This is the rear half of the wall round a palletizing robot's base, 200 a year. It stands on a floor plate 770 mm square with 72 mm corners cut at 45 degrees, follows that outline, and carries a top plate 109.5 mm higher. The front half meets it at the middle of two opposite cut corners. Through the pair pass the robot's weight, about 13 kN with its load, a tipping moment of about 10 kN m and the waist's torque. That is 4.9 kN m at the drive's peak, and 38 kN m if the turntable runs into its end stop, which takes 110 kN at a radius of 345 mm.

This half takes the rear and the robot's left side. All services enter by the rear face. Measured from that face's middle, positive to the left as seen from behind, and from the wall's lower edge, every centre is 54 mm up: two power connectors at -205 and -45, a signal connector at 100 and an M16x1.5 air union at 205. The connectors' bodies are 111, 111 and 84 mm wide and 34 high. Each has four M4 screws, 32 mm apart in height and 130, 130 and 103 mm apart in width. Their backs can't be reached once the base is closed.

The wall must carry the top plate and hold connectors that nobody can reach from behind. I cut it by laser from 8 mm S235, which welds and folds easily, and bend it four times by 45 degrees with a 10 mm inside radius. As half a ring it stays open, so it comes off the brake's punch; a closed ring wouldn't.

Strength doesn't set the thickness. The tipping moment puts 10 kN m / 0.77 m = 13 kN on one side, and a quarter of the weight adds 3.3 kN. The rear face keeps about 298 mm of its width between the openings, so the stress is 16,300 / (298 x 8) = 6.8 MPa. A run into the end stop shears each of the four sides with 38 kN m / (4 x 0.385 m) = 25 kN, at the rear 25,000 / (298 x 8) = 10.5 MPa. S235 yields at 235 MPa, and in shear at about 135. The threads need the 8 mm: it has room for eleven turns of M4 and five of the air union's thread, without nuts inside.

The connector openings are 113, 113 and 86 mm wide and 35 high, 1 to 2 mm over the bodies. Plain edges at top and bottom take the welds to both plates.

The model, in CadQuery:

```python
"""Base rear wall.

The origin lies in the middle of the base, at the wall's lower edge; the rear face is at x = -385, and y points to the robot's left.
BASE_TOP and the connectors' heights of 66 count from under the floor plate, 12 lower.
"""

import cadquery as cq

BASE_HALF, BASE_CORNER, BASE_TOP, BASE_PLATE, BASE_FLOOR, BASE_WALL, BASE_LIP = 390, 75, 140, 20, 12, 8, 5
BASE_FACED = 1.5
BASE_WALL_HIGH = BASE_TOP + BASE_FACED - BASE_PLATE - BASE_FLOOR
*POWER_SOCKETS, SIGNAL_SOCKET, AIR_INLET = ((BASE_LIP - BASE_HALF, y, 66) for y in (-205, -45, 100, 205))  # in the rear wall
POWER_SIZE, SIGNAL_SIZE = 130, 103  # heavy-duty connectors 24 B and 16 B, over their screws
SOCKETS = [(at, POWER_SIZE) for at in POWER_SOCKETS] + [(SIGNAL_SOCKET, SIGNAL_SIZE)]
CORE_EDGE = 6


def octagon(half, corner):
    near = half - corner
    return [(half, -near), (half, near), (near, half), (-near, half), (-half, near), (-half, -near), (-near, -half), (near, -half)]


def base_wall():
    """Half of the base's wall, from the middle of one cut corner to the middle of the opposite one."""
    ring = (
        cq.Workplane("XY")
        .polyline(octagon(BASE_HALF - BASE_LIP, BASE_CORNER - 3)).close()
        .extrude(BASE_WALL_HIGH)
        .edges("|Z").fillet(10 + BASE_WALL)
        .faces("|Z").shell(-BASE_WALL)
    )
    rear_half = (
        cq.Workplane("XY")
        .polyline([(-BASE_HALF, -BASE_HALF), (BASE_HALF, BASE_HALF), (-BASE_HALF, BASE_HALF)]).close()
        .extrude(BASE_WALL_HIGH)
    )
    return ring.intersect(rear_half)


def on_rear_wall(at):
    x, y, z = at
    return cq.Workplane("YZ", origin=(x, y, z - BASE_FLOOR))


def make_base_rear_wall():
    part = base_wall()
    for at, size in SOCKETS:
        window = on_rear_wall(at).rect(size - 17, 35).extrude(BASE_WALL).edges("|X").fillet(CORE_EDGE)
        screws = on_rear_wall(at).rect(size, 32, forConstruction=True).vertices().circle(4 / 2).extrude(BASE_WALL)
        part = part.cut(window).cut(screws)
    return part.cut(on_rear_wall(AIR_INLET).circle(16 / 2).extrude(BASE_WALL))


result = make_base_rear_wall()
```
